If control fails, the piston of an electric cylinder runs up against the cylinder's head. Something soft has to sit between them, fixed to the piston.

The piston's end face is flat and 47.6 mm across, with a rod of 25 mm rising from its middle. The head's nose is flat and 44 mm across; a bush flange of 35 mm lies flush in a recess in it, with a gap of about 1 mm around. At the end of the normal stroke, 6 mm is left between piston and nose. At least 2.5 mm of that must stay free, so that normal running never touches.

The drive can push with 2,000 N and arrives at up to 250 mm/s. The space is greasy. Each machine has four cylinders: 160 a year.

Grease rules out natural rubber, so this is NBR. The shape is a flat ring, cut from sheet and glued to the piston.

It is 3 mm thick, which leaves 3 mm free at the end of the stroke. The hole is 25.5 mm, 0.25 mm clear of the rod all round, so the ring doesn't rub while it is being glued on. The outside is 40 mm. That stays within the head's nose, with 2 mm a side for the rubber to spread under load.

The ring has 746 mm² of face. Less the gap around the bush flange, about 630 mm² bears on the head, and the drive's full 2,000 N presses it with 3.2 MPa. It meets both the bush flange and the metal around it, so the bush doesn't take the blow alone.

Three millimetres can't absorb much at 250 mm/s. It softens a rare fault and isn't a working stop; the impact is still to be tested.

CAD program (CadQuery, mm):

```python
"""Piston buffer."""

import cadquery as cq

BUFFER_D = 40
BUFFER_T = 3
ROD_D = 25

buffer = (
    cq.Workplane("XY")
    .circle(BUFFER_D / 2)
    .circle((ROD_D + 0.5) / 2)
    .extrude(BUFFER_T)
)

result = buffer
```
